- This is the last wheel in the wing drive of a very light flapping aircraft. It also serves as the crank.
- Datum: shaft axis and the rear face of the shaft's head; distances run aft.
- Driven by an acetal pinion: 10 teeth, module 0.3, 20°, profile shift +0.3, centre 10.5 mm away, teeth from −0.1 to 1.5 mm. Reduction 6:1.
- Shaft seat: 2.01 mm, knurled, 2.5 mm long. The bearing sleeve starts at 2.7 mm and takes the thrust.
- Crank pin: 6 mm off the axis, 1.21 mm at its seat, its tip peened at the rear. The rod on it has its rear face at −0.7 mm.
- Another wheel turns behind, front face at 1.5 mm, reaching to 5.3 mm from the axis.
- Wing arms come within 9.9 mm of the axis.
- Loads: 17 mN·m stalled; 6 N reversing on the pin. Up to 18 turns a second.
- Every 0.1 g counts. 20 a year.

Six to one on a 10-tooth pinion gives 60 teeth. A shift of −0.3 keeps the centres at 10.5 mm, and 0.05 mm comes off the teeth for backlash. The tips reach 9.21 mm, 0.7 mm inside the wing arms.

Nylon is light and runs well on acetal. The blank is turned with its hub, and the teeth are hobbed on the bore so that they run true. The pin's boss is off the axis and can't be turned: the blank keeps 0.6 mm to spare at the front, which is milled away round the boss. No mould is worth making for 20.

The disc is 1.2 mm thick, which leaves 0.3 mm to the wheel behind. A 4 mm hub carries the bore on to 2.6 mm, for a longer grip on the shaft.

The pin needs more than the disc. A boss 0.6 mm high at the front gives it 1.5 mm of straight seat, and peak pressure falls from near 70 MPa to about 22. The hole opens at the rear for the peened tip.

Five 4.2 mm holes take out 0.09 g; the pin has the sixth place.

CAD program (CadQuery, mm):

```python
"""Crank gear."""

import math
from math import acos, cos, degrees, radians, sin, tan
import cadquery as cq

MODULE = 0.3
PRESSURE_ANGLE = 20
SHIFT = 0.3  # plus on the pinions, minus on the wheels
BACKLASH = 0.05  # taken off the wheels
CRANK_TEETH = 60
CRANK_FACE, CRANK_HUB_D, CRANK_HUB_L, CRANK_BORE = 1.2, 4, 2.6, 2
CRANK_HOLE_D, CRANK_HOLE_R, CRANK_HOLE_PITCH, CRANK_HOLES = 4.2, 5.2, 66, 5
CRANK_THROW, PIN_BOSS_H = 6, 0.6  # a boss under the rod's eye lengthens the crank pin's seat
MOUTH = 0.3
PIN_SEAT = 1.2
ROD_EYE_D = 2.6


def polar(r, angle):
    return r * cos(radians(angle)), r * sin(radians(angle))


def tip_radius(teeth, shift):
    return MODULE * (teeth / 2 + 1 + shift)


def gear_sketch(teeth, shift, backlash=0):
    """Involute teeth, the first on +x."""
    pressure = radians(PRESSURE_ANGLE)
    pitch, tip = MODULE * teeth / 2, tip_radius(teeth, shift)
    base, root = pitch * cos(pressure), tip - 2.25 * MODULE
    involute = lambda a: tan(a) - a
    thick = MODULE * (math.pi / 2 + 2 * shift * tan(pressure)) - backlash
    half = lambda r: degrees(thick / (2 * pitch) + involute(pressure) - involute(acos(min(1, base / r))))
    middle = (root + tip) / 2
    step = 360 / teeth
    sketch = cq.Workplane("XY").moveTo(*polar(root, -half(root)))
    for k in range(teeth):
        a = k * step
        sketch = (
            sketch.threePointArc(polar(middle, a - half(middle)), polar(tip, a - half(tip)))
            .threePointArc(polar(tip, a), polar(tip, a + half(tip)))
            .threePointArc(polar(middle, a + half(middle)), polar(root, a + half(root)))
            .threePointArc(polar(root, a + step / 2), polar(root, a + step - half(root)))
        )
    return sketch.close()


CRANK_HOLES_AT = [polar(CRANK_HOLE_R, 180 + CRANK_HOLE_PITCH * (k - (CRANK_HOLES - 1) / 2)) for k in range(CRANK_HOLES)]

hub = cq.Workplane("XY").circle(CRANK_HUB_D / 2).extrude(CRANK_HUB_L)
pin_boss = (
    cq.Workplane("XY", origin=(CRANK_THROW, 0, -PIN_BOSS_H))
    .circle(ROD_EYE_D / 2)
    .extrude(PIN_BOSS_H)
)

gear = (
    gear_sketch(CRANK_TEETH, -SHIFT, BACKLASH)
    .extrude(CRANK_FACE)
    .union(hub)
    .union(pin_boss)
    .faces(">Z")
    .workplane(origin=(0, 0, 0))
    .pushPoints([(0, 0)])
    .hole(CRANK_BORE)
    .pushPoints(CRANK_HOLES_AT)
    .hole(CRANK_HOLE_D)
    # the crank pin's seat, with a lead-in at its mouth
    .copyWorkplane(cq.Workplane("XY", origin=(0, 0, CRANK_FACE)))
    .pushPoints([(CRANK_THROW, 0)])
    .cskHole(PIN_SEAT, PIN_SEAT + 2 * MOUTH, 90)
)

result = gear
```
